- Shelf in a drone's equipment stack, for a computer and two radio units, 68 g in all.
- Datum: stack centre, x right, y rear, mm.
- Stands on four M3 posts at (±22.5, ±71); another level follows above.
- Computer: 85 x 56 board centred at (2, -8), M2.5 holes at x = 21 and -37, y = 16.5 and -32.5. Its underside needs air.
- Radio, 40 x 22, at (8, -55); receiver, 36 x 16, at (-4, 58). Both are taped down.
- A 12 mm long row of leads rises at (-19, -57).
- Four power plugs below, at x = ±(28.9 to 37.1) and y = ±(39.1 to 54.9), must lift straight up past the shelf. On each, the two corners nearest y = 0 are cut off by 2.4 mm.
- A hand grips the battery plug from y = 77 rearward.
- Electrically insulating; 3 g landings; 20 a year.

Under 3 g the equipment weighs only 2 N, so insulation and access shape this deck more than strength does. I rout it from 2 mm phenolic laminate, which cannot short a board and needs no tooling beyond a cutter path.

The main strip is 56 x 152 mm. Its long edges at x = ±28 leave 0.9 mm beside the power plugs, and its rear edge at y = 76 ends before the battery plug's grip.

The computer is wider than the strip. A wing on the left reaches x = -42, 5 mm beyond the board's outer holes, and runs from y = -37.5 to 21.5. That stops 1.6 mm short of the front plug, whose cut corner clears the 4 mm rounding between wing and strip by 0.9 mm.

A 44 x 38 mm window under the computer lets air reach it and saves weight, while leaving at least 12 mm of material at the sides. The leads pass a 16 x 5 mm slot. Inner corners are rounded, as a router needs.

The model, in CadQuery:

```python
"""Computer deck. Its wing carries the computer's card end."""

import cadquery as cq


def corners(x, y):
    """Four places, mirrored about both axes."""
    return [(x, -y), (x, y), (-x, y), (-x, -y)]


M3_CLEAR = 3.4
M25_CLEAR = 2.7
DECK = 2
STACK_X = 22.5
TALL_Y = 71
NARROW_DECK = (56, 152)
LOOM_Y = -57
COMPUTER_AT = (2, -8)
COMPUTER_HOLES = [(x, y) for x in (19, -39) for y in (24.5, -24.5)]  # 58 x 49
TALLS = corners(STACK_X, TALL_Y)
COMPUTER_SCREWS = [(COMPUTER_AT[0] + x, COMPUTER_AT[1] + y) for x, y in COMPUTER_HOLES]


x, y = NARROW_DECK[0] / 2, NARROW_DECK[1] / 2
wing_x, wing_front = (v - 5 for v in COMPUTER_SCREWS[3])
wing_rear = COMPUTER_SCREWS[2][1] + 5

# air to the computer
window = (
    cq.Workplane("XY")
    .center(-6, COMPUTER_AT[1])
    .rect(44, 38)
    .extrude(DECK)
    .edges("|Z")
    .fillet(8)
)

deck = (
    cq.Workplane("XY")
    .polyline([(x, -y), (x, y), (-x, y), (-x, wing_rear), (wing_x, wing_rear), (wing_x, wing_front), (-x, wing_front), (-x, -y)])
    .close()
    .extrude(DECK)
    .edges("|Z")
    .fillet(4)
    .faces(">Z")
    .workplane(origin=(0, 0, 0))
    .pushPoints(TALLS)
    .hole(M3_CLEAR)
    .pushPoints(COMPUTER_SCREWS)
    .hole(M25_CLEAR)
    .pushPoints([(-19, LOOM_Y)])
    .slot2D(16, 5, 90)
    .cutThruAll()
    .cut(window)
)

result = deck
```
